A flap over a waste bag turns on a level axis, with a gear motor at one end and a plain 6.9 mm pivot at the other. One design of support must serve both ends, which makes 120,000 a year. The datum is the point on the seating plane straight below the axis, at the support's outer face. The axis lies 37 mm up. The motor is 25 mm across and 60 mm long, weighs 104 g and lies above the seat. It has a 7 mm register on the axis and M3 threads 8.5 mm above and below it. The seat has cored posts for 2.9 mm screws, 17 mm behind the axis and 13 and 29 mm in from the outer face. They are driven from above with the motor in place. Two plain posts, 3 mm across at the tip, also end in the seating plane, 5 mm in front of the axis and likewise 13 and 29 mm in; they bear the support's front. The motor's torque peaks at 0.5 N m, and the air is damp and smells of ammonia.

I choose an angle of galvanised steel, 1.5 mm thick and 31 mm wide. At this number a progressive die pierces, bends and cuts it off in one pass. The motor's overhang bends the upright with about 0.104 x 9.81 x 30 = 31 N mm, which is about 3 MPa. The motor's peak torque weighs more: it twists the foot between the bend and the screws with 500 N mm, which is 3 x 500 / (31 x 1.5²), or about 22 MPa of shear. Soft steel yields in shear at some 80 MPa, so thin sheet is enough.

A 7.2 mm hole on the axis suits both ends: it centres the motor's register and is the bearing for the pivot. The two 3.4 mm holes above and below it are used only at the motor's end.

The foot is 35 mm long and runs back under the motor. Its screws stand 17 mm off the axis while the motor's radius is 12.5, so a screwdriver passes beside the motor. The upright is 51 mm high, and the inside of the bend has a radius of one sheet thickness.

CAD program (CadQuery, mm):

```python
"""Door bracket. Carries the door's motor, or its pivot. The upright's outer face is y = 0, the foot lies on z = 0."""

import cadquery as cq

SIDES = (1, -1)
DECK_BOSS_Z = 256
DOOR_HINGE = (772, 293)
BRACKET_T = 1.5
BRACKET_HOLES = (13, 29)
BRACKET_REACH = 17
MOTOR_PITCH = 17


def angle_section(wp, t, up, along):
    """An angle of sheet: its outer corner is the origin, its legs run along +X and +Y."""
    return wp.polyline([(0, 0), (along, 0), (along, t), (t, t), (t, up), (0, up)]).close()


high = DOOR_HINGE[1] - DECK_BOSS_Z
x0, x1 = -BRACKET_REACH - 5, 9

bracket = (
    angle_section(cq.Workplane("YZ", origin=(x0, 0, 0)), BRACKET_T, high + 14, BRACKET_HOLES[1] + 6)
    .extrude(x1 - x0)
    .edges("|X and <Y and <Z")
    .fillet(2 * BRACKET_T)
    .edges(cq.selectors.NearestToPointSelector(((x0 + x1) / 2, BRACKET_T, BRACKET_T)))
    .fillet(BRACKET_T)
)

pivot_hole = cq.Workplane("XZ").center(0, high).circle(7.2 / 2).extrude(-2)
motor_holes = (
    cq.Workplane("XZ")
    .pushPoints([(0, high + s * MOTOR_PITCH / 2) for s in SIDES])
    .circle(3.4 / 2)
    .extrude(-2)
)
foot_holes = (
    cq.Workplane("XY")
    .pushPoints([(-BRACKET_REACH, v) for v in BRACKET_HOLES])
    .circle(3.4 / 2)
    .extrude(2)
)

result = bracket.cut(pivot_hole).cut(motor_holes).cut(foot_holes)
```
